Design the piston of a double-acting gripper cylinder, 3,000 a year. z runs forward from the bore's floor.

- Bore: 35 mm, closed by a plastic cover at z 40.5. The floor has a step 23 mm across down to z −1.5, then a well 15 mm across down to z −9.
- Stroke: 27 mm. The piston body must never touch floor or cover.
- Buffers, one at each end, held without screws or glue: rings 2.5 mm thick, 22 mm across at the back, sides sloping in at 14°, bore 11.8 mm.
- Seal: groove 27 mm at the root, 3 mm wide.
- Guide band: split, 35 × 32 × 4.9 mm.
- Magnet for position switches: two half rings, 32 × 18 × 5 mm.
- Rod: 9.94 mm shank with an M6 × 1 end 11 mm long. Both parts need a grip for tightening.
- Thrust at 8 bar: 770 N.

Everything here is round except the tightening grip, so the piston is turned from 6061-T6, which is light and doesn't disturb the magnet.

Between floor and cover there is 40.5 mm. Take off the 27 mm stroke and 1 mm clear at each end, and 11.5 mm remains for the body. To fit that, the magnet lies in a 5.1 mm groove and the guide band closes over it; the seal groove follows, 0.9 mm further on.

The rod's thread doesn't fit in this length, so a 13 mm boss runs 9 mm back into the well. The threaded hole ends blind inside it, and no air leaks past the rod. A 2 mm pilot centres the shank. The boss's end carries an 11 mm hexagon for a spanner.

The rear buffer snaps over the boss into a groove. The front one sits in a dovetail 1.5 mm deep that matches its sloping sides.

The part in CadQuery (millimetres):

```python
"""Piston. z = 0 is its rear face, which lies 1 mm forward of the bore's floor when the piston is fully back.

STOP_Z (floor of the step), FLANGE_Z (cover) and PISTON_Z (the piston's rear face) count from the housing's rear face,
22.5 mm behind the bore's floor.
"""

import math
import cadquery as cq

EDGE = 0.5  # edge breaks
LEAD = 0.3
DRILL_POINT = 140
STROKE = 27
STOP_Z = 21
FLANGE_Z = 63
BUFFER_D, BUFFER_BORE, BUFFER_T, BUFFER_TAPER, BUFFER_GRIP = 22, 11.8, 2.5, 14, 0.2
PISTON_Z = STOP_Z + BUFFER_T
PISTON_D, PISTON_L, BOSS_D, BOSS_L = 34.6, 11.5, 13, 9
BOSS_ROOT, BOSS_GROOVE = BUFFER_BORE + BUFFER_GRIP, BUFFER_T + 0.1
HEX_AF, HEX_L = 11, 5.5  # hexagon on the boss, which holds the piston while the rod is tightened
MAGNET_BORE = 18
MAGNET_T = 5
MAGNET_SEAT, MAGNET_Z, MAGNET_GROOVE = MAGNET_BORE - 0.1, 1, MAGNET_T + 0.1
SEAL_ROOT = 27
SEAL_Z = 7
SEAL_GROOVE = 3
BUFFER_Z = FLANGE_Z - STROKE - PISTON_Z - BUFFER_T  # floor of the front buffer's dovetail
DOVETAIL_D = BUFFER_D - BUFFER_GRIP
DOVETAIL_MOUTH = DOVETAIL_D - 2 * (PISTON_L - LEAD - BUFFER_Z) * math.tan(math.radians(BUFFER_TAPER))
PILOT_DEPTH, STUD_D, STUD_CORE, STUD_TAP, STUD_DRILL = 2, 6, 5, 12.5, 14.2
ROD_BORE = 10


def point_length(d):
    """Length of a drill's point."""
    return d / 2 / math.tan(math.radians(DRILL_POINT / 2))


def turned(profile):
    """A solid of revolution about Z from (radius, z) corners."""
    return cq.Workplane("XZ").polyline(profile).close().revolve(360, (0, 0, 0), (0, 1, 0))


def stepped_hole(*steps):
    """The room of a hole that goes down from z = 0 in (diameter, depth) steps, with a lead-in at its mouth."""
    profile, top = [(0, 0), (steps[0][0] / 2 + LEAD, 0)], LEAD
    for d, depth in steps:
        profile += [(d / 2, -top), (d / 2, -depth)]
        top = depth
    return turned(profile + [(0, -top - point_length(steps[-1][0]))])


rim, boss, root, mouth = PISTON_D / 2, BOSS_D / 2, BOSS_ROOT / 2, DOVETAIL_MOUTH / 2
seat = stepped_hole((ROD_BORE, PILOT_DEPTH), (STUD_D, PILOT_DEPTH + STUD_TAP), (STUD_CORE, PILOT_DEPTH + STUD_DRILL))
piston = turned([
    (0, -BOSS_L), (boss - 2 * EDGE, -BOSS_L), (boss, 2 * EDGE - BOSS_L), (boss, -BOSS_GROOVE), (root, -BOSS_GROOVE), (root, 0),
    (rim - EDGE, 0), (rim, EDGE),
    (rim, MAGNET_Z), (MAGNET_SEAT / 2, MAGNET_Z), (MAGNET_SEAT / 2, MAGNET_Z + MAGNET_GROOVE), (rim, MAGNET_Z + MAGNET_GROOVE),
    (rim, SEAL_Z), (SEAL_ROOT / 2, SEAL_Z), (SEAL_ROOT / 2, SEAL_Z + SEAL_GROOVE), (rim, SEAL_Z + SEAL_GROOVE),
    (rim, PISTON_L - LEAD), (rim - LEAD, PISTON_L), (mouth + LEAD, PISTON_L), (mouth, PISTON_L - LEAD),
    (DOVETAIL_D / 2, BUFFER_Z), (0, BUFFER_Z),
])
piston = piston.cut(seat.translate((0, 0, BUFFER_Z)))
around_hex = (
    cq.Workplane("XY", origin=(0, 0, -BOSS_L))
    .circle(BOSS_D)
    .polygon(6, HEX_AF / math.cos(math.radians(30)))
    .extrude(HEX_L)
)

result = piston.cut(around_hex)
```
